Please design the front of the cart that holds a tube furnace's vacuum pump. It carries the pump's controls and keeps fingers away from 230 V wiring.

The opening is 540 mm square. Four M4 posts stand at x, y = ±255 from its middle and end 1.2 mm behind the cart's outer face, with which the panel must be level. The posts' tabs lie 10.2 mm behind that face.

Units, with x to the right and y up:
- pressure readout, cut-out 92 x 92 mm, at (113, 118); 0.52 kg and 120 mm deep
- two rocker switches that snap into 22 x 28.5 mm, at (-149, 86) and (-68, 86)
- signal lamp, thread 16 mm, at (-108, 156)

Behind the panel an earth stud with an 11 mm flange needs a place at (170, -50). Three 19 mm pads for the wires lie at y = -5, at x = -15, 110 and 235.

Sixty a year, for a dry laboratory.

The panel has to be stiff, flush and easy to earth, so I chose DC01 sheet, laser-cut and folded. Steel lets the earth stud be welded to its back. The sheet is 1.2 mm thick because the posts end that far behind the cart's face.

The panel is 538 mm square, which leaves 1 mm to the frame on every side. A flange of 10 mm along each edge keeps the thin sheet from bowing when a switch is pressed. Any flange deeper than 10.2 mm would strike the tabs before the panel reached its posts.

The readout and the switches get their makers' cut-outs. The lamp's hole is 16.3 mm for its 16 mm thread. Four 4.5 mm holes take the M4 screws and leave 0.25 mm all round to centre the panel in its opening.

Apart from the two lower screw holes, no opening lies below y = 70, so the stud and the wires' pads find plain sheet.

The model, in OpenSCAD:

```openscad
// Vacuum front panel.

$fn = 96;

CLEAR = 4.5;  // for M4
LAMP_HOLE = 16.3;
ROCKER_CUT = [22, 28.5];
DIN_CUT = 92;  // IEC 61554 cut-out for a bezel of 96
CART = 600;
CART_Z = 100;
CART_MID = CART_Z + CART / 2;
CART_TUBE = 30;
OPENING = CART - 2 * CART_TUBE;
PANEL = OPENING - 2;
PANEL_T = 1.2;
PANEL_FLANGE = 10;
PANEL_SCREW = 255;
VAC_LAMP = [-108, 556];
VAC_ROCKERS = [[-149, 486], [-68, 486]];
READOUT_AT = [113, 518];
eps = 0.01;

// A block below y = 0 with its two upper corners rounded.
module rounded_top(w, h, r) {
    hull() {
        translate([-w / 2, -h]) square([w, h - r]);
        for (i = [-1, 1])
            translate([i * (w / 2 - r), -r]) circle(r);
    }
}

// The section of a folded sheet, with inside radii of t.
module folded(across, depth, t) {
    difference() {
        rounded_top(across, depth, 2 * t);
        translate([0, -t]) rounded_top(across - 2 * t, depth - t + eps, t);
    }
}

// A sheet with its face on z = 0 and four flanges folded down.
module pan(w, h, depth, t) {
    rotate([90, 0, 0])
        linear_extrude(h - 4 * t, center = true) folded(w, depth, t);
    rotate([90, 0, 90])
        linear_extrude(w - 4 * t, center = true) folded(h, depth, t);
}

// Cuts a section through the sheet.
module cut() {
    translate([0, 0, -PANEL_T - eps])
        linear_extrude(PANEL_T + 2 * eps) children();
}

// Places a section on the front, by its height above the floor.
module on_front(place) {
    translate([place[0], place[1] - CART_MID]) children();
}

// The blank of all upright panels.
module cart_panel() {
    difference() {
        pan(PANEL, PANEL, PANEL_FLANGE, PANEL_T);
        cut()
            for (i = [-1, 1], j = [-1, 1])
                translate([i * PANEL_SCREW, j * PANEL_SCREW]) circle(d = CLEAR);
    }
}

difference() {
    cart_panel();
    cut() {
        on_front(VAC_LAMP) circle(d = LAMP_HOLE);
        for (place = VAC_ROCKERS)
            on_front(place) square(ROCKER_CUT, center = true);
        on_front(READOUT_AT) square(DIN_CUT, center = true);
    }
}
```
